Behind the electronics of a battery-powered slope mower, a wall must separate them from the battery bay. Heights are from the wall's lower edge, x from its middle.
- It closes the rear of a box formed by two 5 mm steel cheeks, whose outer faces are 296 mm apart and whose rear edges rise to 330 mm. A 30 mm square steel tube crosses the box along the lower edge.
- The hood above leaves room up to 365 mm.
- Two power leads, 13 mm thick, pass at x = -20 and 8 mm, and a 4 mm lead at x = 32 mm, all at 318 mm. They must not chafe.
- Two radio units of about 100 g hang on the front, each on two M5 screws 56 mm apart, centred at x = ±72 mm and 250 mm up.
- Splashed with water; one per machine, 400 a year.

The loads are small, so a flat 2 mm sheet of S235 is enough, and it welds to the cheeks and the cross tube. Once welded it also keeps the open rear of the box square. Laser cutting makes the outline and every hole in one operation, with no bends.

I make it 292 mm wide. That leaves 2 mm of each cheek's edge showing, as a step for the weld. At 333 mm high it stands just above the cheeks and well under the hood.

The lead holes are 6 mm larger than their leads, 19 and 10 mm, which leaves a 3 mm wall of rubber all round in a grommet. The four radio holes are 5.5 mm, so the M5 screws go in from behind.

CAD program (CadQuery, mm):

```python
"""Bulkhead. z is measured from the floor: the wall's lower edge lies at z = 135, so heights from that edge are z - 135. Its front face lies on y = 0."""

import cadquery as cq

SIDES = (-1, 1)
M5 = 5.5
CHEEK_X = 143
CHEEK_T = 5
CHEEK_OUT = CHEEK_X + CHEEK_T
CROSS_Z = 150
CROSS_W = 30
BELLY_Z = CROSS_Z - CROSS_W / 2
BULKHEAD_T = 2
BULKHEAD_TOP = 468
MAIN_LEAD = 13
RADIO_XS = (-72, 72)
RADIO_Z = 385
LEAD_GRIPS, GRIP_WALL = [(-20, 453, MAIN_LEAD), (8, 453, MAIN_LEAD), (32, 453, 4)], 3  # in the bulkhead: x, z, cable
RADIO_FIXINGS = [(x + s * 28, RADIO_Z) for x in RADIO_XS for s in SIDES]


def make_bulkhead():
    wall = (
        cq.Workplane("XZ")
        .center(0, (BELLY_Z + BULKHEAD_TOP) / 2)
        .rect(2 * CHEEK_OUT - 4, BULKHEAD_TOP - BELLY_Z)
        .extrude(-BULKHEAD_T)
        .edges("|Y")
        .fillet(2)
    )
    holes = cq.Workplane("XZ").pushPoints(RADIO_FIXINGS).circle(M5 / 2)
    wall = wall.cut(holes.extrude(-BULKHEAD_T))
    for x, z, d in LEAD_GRIPS:
        grip = cq.Workplane("XZ").moveTo(x, z).circle(d / 2 + GRIP_WALL)
        wall = wall.cut(grip.extrude(-BULKHEAD_T))
    return wall


result = make_bulkhead()
```
